Under a chiller's tank, cold steel meets the damp, warm air of the machine bay. This part insulates the middle of the tank's floor, which would otherwise drip.

- Floor: flat, 370 mm wide, at 12 °C or a little less; the air is at 30 °C or more.
- Two feet, 10 mm high, run across the floor's full width, 206 mm apart between their facing sides.
- The feet stand on bearers that are wider than they are. Each bearer reaches 7 mm into the gap; its top lies 10 mm below the floor.
- The full tank, about 60 kg of water, must rest on the feet alone.
- The part is fitted with the tank off its bearers and can't be reached afterwards.
- 600 pieces a year.

A plain rectangle of closed-cell foam, 370 × 200 × 8 mm, die-cut and glued to the floor. Closed cells keep damp air away from the steel, and glue over the whole face holds a sheet that nothing supports from below.

The thickness comes from the bearers. The sheet ends 3 mm short of each foot, so it overlaps each bearer by 4 mm. With 10 mm of height there, 8 mm of foam hangs 2 mm clear. A 12 mm sheet would be pinched on both bearers and take weight that belongs on the feet.

The 3 mm at each end also lets the sheet be laid by hand without trimming. It needs no holes, since nothing passes through this part of the floor.

I estimate the heat that still gets in at 0.37 × 0.2 × 18 / (0.22 + 0.12) = 4 W, taking 0.22 m²K/W for the foam and 0.12 for the air film.

CAD program (CadQuery, mm):

```python
"""Floor foam."""

import cadquery as cq

TANK_X = (-127, 243)
FOAM_T = 8
TANK_W = TANK_X[1] - TANK_X[0]
BEARER_Y = (-339, -113)
TANK_FOOT = (20, 10)
width = TANK_W
length = BEARER_Y[1] - BEARER_Y[0] - TANK_FOOT[0] - 6
thick = FOAM_T

result = cq.Workplane("XY").box(width, length, thick, centered=(True, True, False))
```
